A brake plunger on the end of an air cylinder's rod presses on a turning part's rim, and friction drags it sideways. This guide takes that drag, so that the rod doesn't bend. All distances are from the cylinder's end face.

- Cylinder end: 25 mm square, with four M3 screws on a 15.5 mm square, heads 5.5 mm across, which also hold the guide.
- Rod: 6 mm across, standing out 3.5 mm when parked.
- Plunger: steel, 6.95 mm across. With the brake on, its full round starts 10.5 mm out and runs past the guide.
- Rim at 34 mm; keep at least 5 mm away from it.
- Side load at the rim: up to 24 N.
- Chips and coolant mist, no regular oiling. 400 a year.

The closer the guide ends to the rim, the less the plunger levers in it. I let the nose reach 27.5 mm, 6.5 mm short of the rim. That leaves 17 mm of bearing with the brake on, and the mouth carries 24 × 23.5 / 17 = 33 N.

Phosphor bronze runs on steel with little oil and doesn't rust in coolant. The bore is reamed to 7 mm, for 0.05 mm of play, and also clears the rod.

The nose is 10 mm across, so it passes between the screw heads. At its root 24 N bends it with about 10 MPa. The flange is 3 mm thick and 22 mm square with rounded corners, enough to seat all four heads. It has no spigot: the plunger itself centres the guide before the screws are tightened.

It is turned from bar, then the flange is milled square and drilled. Paint stays out of the bore.

CAD program (CadQuery, mm):

```python
"""Plunger guide. z = 0 lies on the cylinder's end, under its four screws. The plunger centres it before they are tightened."""

import cadquery as cq

CLEAR = {3: 3.4, 4: 4.5, 5: 5.5, 8: 9, 12: 13.5}
LEAD = 0.5  # lead-in chamfer
CYL_HOLES = 15.5
GUIDE_D, GUIDE_L, GUIDE_BORE = 10, 27.5, 7  # the nose that takes the braking force off the rod
GUIDE_W, GUIDE_T, GUIDE_CORNERS = 22, 3, 29  # its flange under the cylinder


def half_section(corners):
    """The section of a round piece, from corners (diameter, z)."""
    return cq.Workplane("XZ").polyline([(d / 2, z) for d, z in corners]).close()


GUIDE_NOSE = [(GUIDE_D - 2 * LEAD, -GUIDE_L), (GUIDE_D, LEAD - GUIDE_L), (GUIDE_D, -GUIDE_T), (GUIDE_CORNERS, -GUIDE_T)]

guide = (
    half_section([(GUIDE_BORE, -GUIDE_L), *GUIDE_NOSE, (GUIDE_CORNERS, 0), (GUIDE_BORE + 2 * LEAD, 0), (GUIDE_BORE, -LEAD)])
    .revolve(360, (0, 0, 0), (0, 1, 0))
    .intersect(cq.Workplane("XY").rect(GUIDE_W, GUIDE_W).extrude(-GUIDE_L))
    .faces(">Z")
    .workplane(origin=(0, 0, 0))
    .rect(CYL_HOLES, CYL_HOLES, forConstruction=True)
    .vertices()
    .hole(CLEAR[3], GUIDE_T)
)

result = guide
```
